- Frames and seals a camera lens where it looks through a plastic window.
- Datum: the window's front face and the lens axis.
- Window: 3 mm thick, hole Ø24; the bezel is to be bonded here. Four M2.5 screws hold the window through Ø2.9 holes, and their heads stand 2.5 mm in front of it. The plastic shell that they hold it to has 0.3 mm of play on the housing that carries the camera.
- Lens barrel: Ø20, ending level with the window's front.
- An O-ring, 20 mm bore and 1.5 mm cord, lies round the barrel within the window's thickness and needs about a fifth of squeeze.
- Nothing rigid may touch the barrel, or a knock on the window would shift the camera's calibration.
- The glass should not be the first thing to touch a table.
- Coolant mist, wiping with rags.
- 1,000 a year.

All of it is round and small, so it is turned from 6061-T6 bar, which doesn't rust in coolant mist.

A sleeve of Ø23.8 reaches 3 mm into the window's hole and leaves 0.1 mm all round for adhesive. A rim of Ø26, 1 mm thick, covers the hole's edge and gives the bond a face to seat on. It also stands 1 mm in front of the lens. A flat surface meets the window's screw heads first, and an edge that comes between them meets the rim before the glass.

Inside, the last 2 mm are bored to Ø22.3. That leaves 1.15 mm for the 1.5 mm cord, a squeeze of 23%. The front narrows to Ø21.4, which keeps the O-ring from coming out and stays 0.7 mm clear of the barrel. So only rubber touches the barrel, even when a knock has shifted the bezel.

The O-ring's room is open behind, so the ring is laid in the bezel before the window goes on, and the barrel then pushes it against the narrow front. A ring already on the barrel is Ø23 outside, and the bore's edge would push it back. The window's screws are tightened once the O-ring has centred it.

A closer front, 0.2 mm round the barrel, would be too little. The shell has 0.3 mm of play on its housing, the window 0.2 mm round its screws and the bezel 0.1 mm in its bond, so a knock can shift the bezel by 0.6 mm. Of the 0.7 mm, that leaves 0.1 mm on the near side. On the wide side it makes 1.3 mm, which the 1.5 mm cord still can't pass.

The seal bears less: with the bezel 0.35 mm off centre, the cord has no squeeze left on one side. So after a hard knock the screws of shell and window are loosened, and tightened again once the O-rings have centred both.

The part in OpenSCAD (millimetres):

```openscad
// Lens bezel.

$fn = 96;

WINDOW = 3;
LENS = [10, 13];
CHAMFER = 0.3;

// Half the section of a round piece, as [radius, z].
module lens_bezel_profile() {
    // The front stays 0.7 clear of the barrel: a knock can shift the bezel by 0.6
    polygon([
        [LENS[0] + 1.15, -WINDOW],
        [LENS[1] - 1.1, -WINDOW],
        [LENS[1] - 1.1, 0],
        [LENS[1], 0],
        [LENS[1], 1 - CHAMFER],
        [LENS[1] - CHAMFER, 1],
        [LENS[0] + 0.7 + CHAMFER, 1],
        [LENS[0] + 0.7, 1 - CHAMFER],
        [LENS[0] + 0.7, -1],
        [LENS[0] + 1.15, -1]
    ]);
}

module bezel() {
    rotate_extrude() lens_bezel_profile();
}

bezel();
```
